Two signal cables run along the last axis of a robot's wrist, through a hollow drive shaft that spins at up to 6000 rpm. This part keeps them off the shaft. It turns with the tool flange, at up to 120 rpm.

Heights are from the wrist's centre, along the axis.

- Drive shaft: 10 mm bore.
- Tool flange: 8.1 mm hole from 117 to 121 mm, where a plastic bush with a 7 mm bore closes it. The part is held here.
- Lower end: runs in a fixed acetal bush, 8.2 mm bore, whose shoulder is at 5.5 mm. It must not rub on that shoulder.
- A 4.4 mm plug has to be threaded through beside a 2.5 mm cable.
- Grease mist is present; cable weight is the only load.
- 1,200 a year.

Plug and cable side by side need 4.4 + 2.5 = 6.9 mm, while the flange's hole allows barely 8.1 outside. That leaves a wall of about half a millimetre over a length of more than 100. A plastic tube that thin could bow into the spinning shaft. Stainless tube of 8 x 7 mm is stiff, does not rust in the bush, and leaves 1 mm all round to the shaft.

I saw it to 115.2 mm, from 5.8 to 121. The top meets the flange's bush, and the foot stays 0.3 mm off the lower shoulder. Both ends are brushed smooth, because a burr would cut the cables or score the acetal.

At 120 rpm the foot rubs at only π x 8 x 2 = 50 mm/s. An elastic bond in the flange lets the foot follow its bush if the two are slightly out of line.

CAD program (build123d, mm):

```python
"""Roll cable tube. Thin steel tube that turns with the flange and lines the whole drive shaft. An elastic bond holds it in the flange, so that its foot can follow the fixed bush at the lower end."""

from build123d import *

WRIST = 129
TUBE6 = (8, 7)
TUBE6_FOOT = 5.8
ISO_BORE_DEEP = 6
ROLL_TUBE_Z = (TUBE6_FOOT, WRIST - ISO_BORE_DEEP - 2)

with BuildPart() as tube:
    with BuildSketch(Plane.XY.offset(ROLL_TUBE_Z[0])):
        Circle(TUBE6[0] / 2)
        Circle(TUBE6[1] / 2, mode=Mode.SUBTRACT)
    extrude(amount=ROLL_TUBE_Z[1] - ROLL_TUBE_Z[0])

result = tube.part
```
